The flap is the turning piece of a robot's wrist: an air cylinder swings it through 90 degrees, with the tool plate on its front.

From the pivot's axis, (back, up) in mm, tool facing forward:
- It turns between side plates 53 apart, on two bronze bushes 10 outside and 12 long, round an 8 mm pin.
- The cylinder's eye is 16 wide and 16 across, on an 8 x 30 pin at (28, -21.5). It pushes with up to 754 N.
- The tool plate's back is 19 in front. Its M4 screws are 19 to each side, at 22 below and 24 above.
- A rest plate, 44 below, has M4 screws 18 to each side, 3 in front.
- Two buffers, 21 to each side and 28.5 up, stop it at 9 in front.
- A cross-piece begins 24 up, behind those buffers' face, and ends 3.7 back.
- The load's moment is 10.5 Nm. 300 a year.

Pivot, crank and tool face have to keep their places to each other, so they are one piece of 6061, milled and reamed in line from one side.

The body is 52.4 mm wide and has 0.3 mm of play at each side plate. A 17 mm slot from behind takes the cylinder's eye. It leaves room for a 12 mm bush on each side, in bores of 9.98 mm for a press fit. Further back than 12 mm only the crank remains, 30 mm wide, as two lugs of 6.5 mm. The pin presses on them with 754 / (2 x 6.5 x 8) = 7 MPa.

Above the pivot the flap narrows to a 10 mm wall, which ends 32 mm up and whose back meets the buffers. Everything behind that wall is cut back, so that the crank swings up behind the cross-piece. The upper tool screws pass through the wall; the lower threads are blind. The anodising leaves the fits masked.

CAD program (build123d, mm):

```python
"""Flap."""

import math
from functools import cache
from build123d import *

PITCH = {3: 0.5, 4: 0.7, 5: 0.8, 6: 1, 8: 1.25, 10: 1.5, 12: 1.75, 16: 2}
TAP_DRILL = {3: 2.5, 4: 3.3, 5: 4.2, 6: 5, 8: 6.8, 10: 8.5, 12: 10.2, 16: 14}
DOWEL_PRESS = 0.02
PIVOT_D = 8
WRIST_W = 53
CRANK = (28, -21.5)
FLAP_W, FLAP_SLOT, FLAP_BACK, FLAP_FACE, FLAP_FOOT, FLAP_DEPTH = WRIST_W - 0.6, 17, -9, -19, -44, 12
FLAP_OUTLINE = [(FLAP_FACE, 32), (FLAP_FACE, FLAP_FOOT), (FLAP_DEPTH, FLAP_FOOT), (FLAP_DEPTH, -32, 9), (38, -30, 8), (36, -14, 8), (3, 10.5, 8), (FLAP_BACK, 13, 9), (FLAP_BACK, 32)]
CRANK_W = 30
BUSH_D = 10
TOOL_SCREWS = [(x, z) for x in (-19, 19) for z in (-22, 24)]
REST_SCREWS = [(-18, -3), (18, -3)]
UNIT = {"x": Vector(1, 0, 0), "y": Vector(0, 1, 0), "z": Vector(0, 0, 1)}
HOLE_TABLE = []  # seat, steps and pitch of each hole in the pieces built so far


def spot(axis, at, point):
    """A point of a sketch across that axis; its two numbers are the other axes, in their order."""
    u, v = point[:2]
    return Vector({"x": (at, u, v), "y": (u, at, v), "z": (u, v, at)}[axis])


def seats(face, at, points, datum=Pos()):
    """Places on the face that looks along "+x", "-z" and so on, each with its z pointing out of it."""
    out = UNIT[face[1]] * (1 if face[0] == "+" else -1)
    return [datum * Location(Plane(spot(face[1], at, p), x_dir=UNIT["y" if face[1] == "x" else "x"], z_dir=out)) for p in points]


def outline(points):
    """A closed outline; a third number rounds that corner."""
    turning = sum(a[0] * b[1] - b[0] * a[1] for a, b in zip(points, [*points[1:], points[0]]))
    with BuildSketch() as sketch:
        Polygon(*[p[:2] for p in (points if turning > 0 else points[::-1])], align=None)
        for u, v, r in (p for p in points if len(p) > 2 and p[2]):
            fillet(sketch.vertices().sort_by_distance((u, v, 0))[0], r)
    return sketch.sketch


def rectangle(u0, u1, v0, v1, r=0):
    return outline([(u0, v0, r), (u1, v0, r), (u1, v1, r), (u0, v1, r)])


def pad(sketch, axis, start, end, mode=Mode.ADD):
    plane = {"x": Plane.YZ.offset(start), "y": Plane.XZ.offset(-start), "z": Plane.XY.offset(start)}[axis]
    extrude(plane * sketch, amount=abs(end - start), dir=UNIT[axis] * math.copysign(1, end - start), mode=mode)


def pocket(sketch, axis, start, end):
    pad(sketch, axis, start, end, Mode.SUBTRACT)


def turn(profile, mode=Mode.ADD):
    """Revolves (radius, z) points about z."""
    revolve(Plane.XZ * outline(profile), Axis.Z, mode=mode)


@cache
def hole_shape(steps):
    with BuildPart() as shape:
        turn([(0, 0), *[(d / 2, -depth) for d, depth in steps], *([(0, -steps[-1][1])] if steps[-1][0] else [])])
    return shape.part


def holes(face, at, points, *steps, pitch=None):
    """Holes from that face, through (diameter, depth) steps."""
    HOLE_TABLE.extend((seat, steps, pitch) for seat in seats(face, at, points))
    with Locations(*seats(face, at, points)):
        add(hole_shape(steps), mode=Mode.SUBTRACT)


def drill(face, at, points, d, depth):
    holes(face, at, points, (d, 0), (d, depth))


def tap_blind(face, at, points, d, depth, fine=None, drilled=None):
    core = d - fine if fine else TAP_DRILL[d]
    floor = drilled or depth + 2.5 * (fine or PITCH[d])
    holes(face, at, points, (d, 0), (d, depth), (core, depth), (core, floor), (0, floor + 0.3 * core), pitch=fine or PITCH[d])


def tap_through(face, at, points, d, depth, fine=None):
    holes(face, at, points, (d, 0), (d, depth), pitch=fine or PITCH[d])


half = FLAP_W / 2
with BuildPart() as flap:
    pad(outline(FLAP_OUTLINE), "x", -half, half)
    pocket(rectangle(-FLAP_SLOT / 2, FLAP_SLOT / 2, FLAP_BACK, 40), "z", FLAP_FOOT, 40)
    for side in (-1, 1):  # only the crank's lugs reach further back
        pocket(rectangle(FLAP_DEPTH, 40, FLAP_FOOT, 40), "x", side * CRANK_W / 2, side * half)
    drill("+x", half, [(0, 0)], BUSH_D - DOWEL_PRESS, FLAP_W)
    drill("+x", CRANK_W / 2, [CRANK], PIVOT_D - DOWEL_PRESS, CRANK_W)
    tap_blind("-y", FLAP_FACE, TOOL_SCREWS[::2], 4, 6.2)
    tap_through("-y", FLAP_FACE, TOOL_SCREWS[1::2], 4, FLAP_BACK - FLAP_FACE)
    tap_blind("-z", FLAP_FOOT, REST_SCREWS, 4, 8)

result = flap.part
```
